Guide rail for the lifting fork frame of a pallet truck; one stands on each side, 600 a year.
- Datum: top of the drive shelf, z = 0, to which it is welded.
- Two rollers run in it, 52.5 diameter and 20 wide, 224 apart. Their axes are at z = 157 and 381 with the forks up, and 115 lower with the forks down.
- Each presses fore or aft with up to about 5.5 kN. A small side roller in each one's end stands 2.7 proud and needs a flat face to run on, with about 0.3 play.
- The rollers are held from the truck's middle, so that side must stay open over the whole travel.
- The top plate meets it at z = 847 to 867, and a cross head is welded to it from there up to z = 942. A bulkhead is welded along its front. A cap of 65 x 30, 4 thick, is welded on its top end and reaches z = 946.
- Indoors, dry, some dust.

Rollers that push both ways and are held from one side call for a channel. Mast channel is sold for this, so the piece is only sawn to length and welded in, with no machining.

The section is 65 x 30 with 6 mm walls. Inside it measures 53 mm between the flanges, which leaves the 52.5 mm rollers half a millimetre of play. The 24 mm depth takes the 20 mm roller and its proud side roller, which runs on the web. S355 is chosen because the rollers bend the flanges outward and the piece is welded.

The rollers use only the lower part. The channel runs on to 942 mm so that the same piece also carries the top plate and the cross head. It has no holes: everything that meets it is welded or rolls.

CAD program (OpenSCAD, mm):

```openscad
// Upright.

$fn = 96;

SHELF_Z = 288;
SHELF_T = 25;
SHELF_TOP = SHELF_Z + SHELF_T;
UPRIGHT_W = 65;
UPRIGHT_H = 30;
UPRIGHT_T = 6;
HEAD_TOP = 1259;

UPRIGHT_CAP_T = 4;
UPRIGHT_L = HEAD_TOP - UPRIGHT_CAP_T - SHELF_TOP;

// A symmetric outline from the corners of its right half.
function both(half) = concat(
    half,
    [for (i = [len(half) - 1 : -1 : 0]) [-half[i][0], half[i][1]]]
);

module channel() {
    w = UPRIGHT_W / 2;
    t = UPRIGHT_T;
    linear_extrude(height = UPRIGHT_L)
        polygon(both([[w, 0], [w, UPRIGHT_H], [w - t, UPRIGHT_H], [w - t, t]]));
}

channel();
```
